- Joins a sloping leg to the flat underside of a 20 mm square rail on a 15 kg aircraft.
- Datum: where the leg's axis meets the rail's underside; X outboard, Y toward the craft's middle.
- Two M4 bolts come down through the rail at (-7, -10.5) and (-7, 0.5) mm. They reach 7 mm below it at one position on the craft and 10 mm at the other.
- The leg runs down along (0.25, -0.26, -0.93) and is turned 16° about its own axis. It is a flat tube, 36 x 8 mm inside, and starts 16 mm down that axis.
- Two M4 screws enter the leg's inner flat, 7 and 19 mm from its end.
- Worst landing: 500 N upward at the foot, 40 mm to the side of the leg's upper end.
- Outdoors, wet with fertiliser. 400 a year.

Both angles go into this one piece, so that rail and leg stay plain tubes, drilled square to their faces. It is milled from 6061-T6: a 39 x 26 mm block cut off at the compound angle on top, with a plug below.

The plug is 35.8 x 7.8 mm, 0.1 mm clear of the leg on every side, and 26 mm long to hold both screws. Its end has a 0.5 mm chamfer to start it in the tube.

The landing bends the plug with 500 x 40 = 20 N m. Taken wholly across its thin side, with a 4 mm hole in the section, the modulus is 31.8 x 7.8² / 6 = 322 mm³ and the stress 62 MPa. That is safe in this alloy.

The two holes in the top are square to the rail, not to the leg. They are threaded 11 mm deep, which takes the longer of the two bolt reaches, so the same socket fits both positions.

CAD program (CadQuery, mm):

```python
"""Right leg socket. The origin is the brief's datum, but Z runs up the leg and Y out through its inner flat; the plane "top" is the rail's underside, with the brief's X and Y."""

import cadquery as cq

SIDES = (-1, 1)
PITCH = {3: 0.5, 4: 0.7, 5: 0.8, 8: 1.25}
LEAD = 0.5  # lead-in chamfer
RAIL_X = 112
GEAR_Y, LEG_X, LEG_SPAN = -9.5, 119, 450
SPLAY, RAKE, TWIST = 15, 15, 16
LEG_BOLTS = [GEAR_Y + e * (LEG_SPAN / 2 + 5) + k * 5.5 for e in SIDES for k in SIDES]
LEG = (38, 10)
LEG_WALL = 1
SOCKET, PLUG_L, PLUG_PLAY, PLUG_SCREWS, SOCKET_THREAD = (39, 26, 16), 26, 0.2, (7, 19), 11


def holes(face, spots, d, depth):
    """Round holes that go in from a plane."""
    return cq.Workplane(face).pushPoints(spots).circle(d / 2).extrude(-depth)


def tapped(face, spots, d, depth):
    """Blind tapped holes: the thread, and the core hole three pitches deeper."""
    core = holes(face, spots, d - PITCH[d], depth + 3 * PITCH[d])
    return holes(face, spots, d, depth).union(core)


def leg_lean(hand):
    """Turns a leg's axis into the frame: hand 1 for the front right and rear left."""
    return (
        cq.Location((0, 0, 0), (0, 1, 0), -hand * SPLAY)
        * cq.Location((0, 0, 0), (1, 0, 0), -RAKE)
        * cq.Location((0, 0, 0), (0, 0, 1), hand * TWIST)
    )


def socket_bolts(hand):
    return [(hand * (RAIL_X - LEG_X), y - GEAR_Y + LEG_SPAN / 2) for y in LEG_BOLTS[:2]]


hand = 1

w, t, h = SOCKET
top = cq.Plane(leg_lean(hand).inverse)
above = cq.Workplane(top).box(4 * w, 4 * w, 4 * h, centered=(True, True, False))

plug = (
    cq.Workplane("XY", origin=(0, 0, -h - PLUG_L))
    .rect(LEG[0] - 2 * LEG_WALL - PLUG_PLAY, LEG[1] - 2 * LEG_WALL - PLUG_PLAY)
    .extrude(PLUG_L)
    .edges("|Z")
    .fillet(1.5)
    .faces("<Z")
    .edges()
    .chamfer(LEAD)
)
screws = (
    cq.Workplane("XZ", origin=(0, LEG[1] / 2, 0))
    .pushPoints([(0, -h - down) for down in PLUG_SCREWS])
    .circle(4 / 2)
    .extrude(LEG[1])
)

socket = (
    cq.Workplane("XY")
    .box(w, t, 2 * h)
    .edges("|Z")
    .fillet(3)
    .cut(above)
    .union(plug)
    .cut(tapped(top, socket_bolts(hand), 4, SOCKET_THREAD))
    .cut(screws)
)

result = socket
```
